The part closes the warm end of a displacer filled with bronze screens and connects it to the drive rod. Heights count from the rim of the displacer's shell.
- Shell: 81.5 mm across, thread M72 × 1.5, 14 mm deep with its relief. A porous disc of 68 mm lies 12 mm below the rim and must be held down.
- Rod: 11.96 mm across, end at +7 mm, with a 5 × 22 mm cross pin at +15 mm. The displacer must be free to find its own bore, and the pin must be removable.
- Seal just above the rim: a PTFE ring of 79 mm bore, 3.8 mm wide, over a 73.5 × 3 mm O-ring.
- Cylinder bore 82 mm. At the top of the stroke the ceiling is at +10.5 mm, or +22.5 mm within a 35 mm circle.
- Helium flows through to the screens, both ways.
- Load: 500 N, reversing.

This end stays warm, so metal does no harm here; 6061 turns well and is light. A threaded spigot, 12 mm long, presses the porous disc down. Above it, a 73.9 mm land and the 5 mm thick head form a 4 mm wide groove with the shell's rim. Seal and O-ring slip on before the shell is screwed up, so neither is stretched over an edge. The O-ring is squeezed by 0.45 mm.

A 24 mm hub takes the rod in a 12.3 mm socket, with a gap of 0.17 mm all round. The displacer can shift by that much along the pin. Across it the pin's holes leave only about 0.03 mm; there the displacer swings about the pin, and the shell's gap of 0.25 mm in the bore takes up the rest. The pin bears on about 48 mm² of aluminium, 10 MPa at 500 N. A groove round the hub takes a circlip that covers both ends of the pin; moved aside, it lets the pin out.

Six 6 mm holes outside the hub lead the gas into a recess 56 mm across and 2 mm deep, which spreads it over the disc. Head and hub each clear the ceiling by 1.5 mm.

CAD program (build123d, mm):

```python
"""First cap. Here z = 0 is the top of the head, 9 mm above the shell's rim."""

from math import cos, radians, sin
from build123d import *

EDGE = 0.5
ROD_PIN = 5
HUB_D, HUB_H, HUB_BORE, HUB_SOCKET = 24, 12, 14, 12.3  # loose on the rod, so that the displacer finds its own bore
PIN_CLIP_D = 22.9
PIN_CLIP_T = 1.2
SHELL_1_D = 81.5
PLENUM_1_D = 56
HEAD_1 = 5
LAND_1_D = 73.9
THREAD_1 = 72
SCREW_1 = 12
VENT_1_PCD = 44
VENT_1 = 6
LAND = 4
CAP_PLENUM = 2
CAP_1_L = HEAD_1 + LAND + SCREW_1
CAP_1 = [(0, CAP_PLENUM - CAP_1_L), (PLENUM_1_D, CAP_PLENUM - CAP_1_L), (PLENUM_1_D, -CAP_1_L), (THREAD_1, -CAP_1_L, 1), (THREAD_1, -HEAD_1 - LAND),
         (LAND_1_D, -HEAD_1 - LAND), (LAND_1_D, -HEAD_1), (SHELL_1_D - 0.3, -HEAD_1), (SHELL_1_D - 0.3, 0, EDGE), (HUB_D, 0), (HUB_D, HUB_H, EDGE),
         (HUB_SOCKET, HUB_H, EDGE), (HUB_SOCKET, HUB_H - HUB_BORE - 1), (0, HUB_H - HUB_BORE - 1)]
CAP_1_RELIEF = (THREAD_1 - 2.2, -HEAD_1 - LAND - 3, -HEAD_1 - LAND)
PIN_GROOVE = (PIN_CLIP_D, (HUB_H - PIN_CLIP_T - 0.1) / 2, (HUB_H + PIN_CLIP_T + 0.1) / 2)


def polar(r, angle, centre=(0, 0)):
    return centre[0] + r * cos(radians(angle)), centre[1] + r * sin(radians(angle))


def circle_of(count, pcd, start=0, centre=(0, 0)):
    return [polar(pcd / 2, start + 360 * k / count, centre) for k in range(count)]


VENTS_1 = circle_of(6, VENT_1_PCD)


def chamfered(outline):
    """The corners of a half section as (radius, z), with its chamfers cut."""
    points, corners = [Vector(p[0] / 2, p[1]) for p in outline], []
    for k, p in enumerate(points):
        sides = (points[k - 1], points[(k + 1) % len(points)])
        corners += [p + (q - p).normalized() * outline[k][2] for q in sides] if len(outline[k]) > 2 else [p]
    return [(p.X, p.Y) for p in corners]


def turned(outline, mode=Mode.ADD):
    revolve(Face(Wire.make_polygon([(r, 0, z) for r, z in chamfered(outline)])), Axis.Z, mode=mode)


def grooved(*grooves, open_to=200):
    for d, low, high in grooves:
        turned([(d, low), (open_to, low), (open_to, high), (d, high)], Mode.SUBTRACT)


def drilled(d, start, way, depth):
    add(Solid.make_cylinder(d / 2, depth, Plane(origin=start, z_dir=way)), mode=Mode.SUBTRACT)


def cross_hole(d, z, angle=0):
    drilled(d, (*polar(-50, angle), z), (*polar(1, angle), 0), 100)


with BuildPart() as cap:
    turned(CAP_1)
    grooved(CAP_1_RELIEF, PIN_GROOVE)
    with Locations(VENTS_1):
        Hole(VENT_1 / 2)
    cross_hole(ROD_PIN + 0.03, HUB_H / 2)

result = cap.part
```
